Four live bars, each 75 x 6 mm and lying flat, must be held 12.5 and 37.5 mm above and below the middle of a steel duct, insulated at 690 V, by supports spaced every 118 mm. The duct is 101 mm wide inside with its floor 62.5 mm below the middle; an earth bar 84 x 3 mm, underside 59.5 mm above the middle, closes the top and has notches 4 mm wide and 4 mm deep in both edges to fix each support lengthwise. The bars are threaded in endwise with 0.8 mm copper pads already wrapped 15 mm round their edges, later slide about 1 mm as they warm, and in a short circuit push up or down with 2.1 kN each; make 160,000 supports a year.

In a short circuit the bars try to spread apart, so each support is a closed ladder: a bar pushes on its rung, and the uprights tie the rungs together. It is moulded in flame-retardant PBT with 30% glass, which insulates and stays stiff when warm.

The frame is 100.8 x 121.6 mm, so the duct and earth bar trap it with 0.1 to 0.2 mm a side. A 3.6 mm web carries 3 mm walls round the frame and each slot, 22 mm deep along the bar. That spreads the load: 2,100 / (40 x 22) = 2.4 MPa under a bar.

Each slot is 6.5 mm high in the middle, where it holds the bar with 0.5 mm of play for sliding. Towards both ends it opens to 8.4 mm, because a bar with its pads is 7.6 mm thick and has to pass.

Two keys, 3.6 mm thick, rise 2.4 mm above the frame into the earth bar's notches. Walls draft both ways from the middle of the web, where the mould parts.

CAD program (CadQuery, mm):

```python
"""Comb. A closed ladder round all four bars, keyed in the earth bar; the wide ends of its slots pass the contact pads."""

import cadquery as cq

HEIGHT, DEPTH, SHEET = 146, 113, 1
LIP_H = 9.5
LIP_OUT = 5
SIDE_Y, FLOOR_Z = DEPTH / 2 - LIP_OUT, HEIGHT / 2 - LIP_H
DUCT_Y, DUCT_Z = SIDE_Y - SHEET, FLOOR_Z - SHEET
PLAY = 0.2
DRAFT = 1
DEEP_DRAFT = 0.5
BAR_W = 75
BAR_T = 6
BAR_PITCH = 25
BAR_ZS = [(k - 1.5) * BAR_PITCH for k in range(4)]  # L3, L2, L1, N
EARTH_W = 84
EARTH_T = 3
EARTH_Z = DUCT_Z - EARTH_T
PAD_LAP = 15
COMB_W = 22
COMB_WEB = 3.6
COMB_WALL = 3
COMB_KEY = 2.2
BAR_SLOT, PAD_ROOM, PAD_ROOM_R = (BAR_W + 4.8, BAR_T + 0.5), (PAD_LAP + 5, BAR_T + 2.4), 4
ROOT_R = 0.6


def boss(centre, size, z0, z1, r, taper):
    """A rounded block of that size at z0, narrowing toward z1."""
    plan = cq.Sketch().rect(*size).vertices().fillet(r)
    return cq.Workplane("XY", origin=(*centre, z0)).placeSketch(plan).extrude(z1 - z0, taper=taper)


def pair(x, y=0):
    return [(-x, y), (x, y)]


def slot(wall, taper):
    """A bar slot with wide ends for the pads, grown by wall all round."""
    outline = (
        cq.Sketch()
        .push(pair((BAR_W - PAD_LAP) / 2 - PLAY))
        .rect(*[s + 2 * wall for s in PAD_ROOM])
        .reset()
        .vertices()
        .fillet(PAD_ROOM_R + wall)
        .reset()
        .rect(BAR_W - PAD_LAP, BAR_SLOT[1] + 2 * wall)
        .clean()
        # the inside corners where the slot widens
        .vertices(cq.selectors.BoxSelector((-22.5, -10, -1), (22.5, 10, 1)))
        .fillet(2)
    )
    return cq.Workplane("XY").placeSketch(outline).extrude(COMB_W / 2, taper=taper)


size, centre = (2 * DUCT_Y - PLAY, EARTH_Z + DUCT_Z - 2 * PLAY), (0, -EARTH_T / 2)
support = boss(centre, size, 0, COMB_W / 2, COMB_WALL + 1.5, DRAFT).cut(
    boss(centre, [s - 2 * COMB_WALL for s in size], COMB_WEB / 2, COMB_W / 2, 1.5, -DRAFT)
)

slot_wall = slot(COMB_WALL, DRAFT)
slot_room = slot(0, -DEEP_DRAFT)
for z in BAR_ZS:
    support = support.union(slot_wall.translate((0, z, 0)))
    support = support.cut(slot_room.translate((0, z, 0)))

# roots of the walls on the web
support = support.edges().filter(lambda e: abs(e.Center().z - COMB_WEB / 2) < 1e-4).fillet(ROOT_R)

keys = (
    cq.Workplane("XY")
    .pushPoints(pair(EARTH_W / 2, EARTH_Z))
    .rect(2 * COMB_KEY, 2 * COMB_KEY)
    .extrude(COMB_WEB / 2, taper=DRAFT)
)
support = support.union(keys).mirror("XY", union=True)

result = support
```
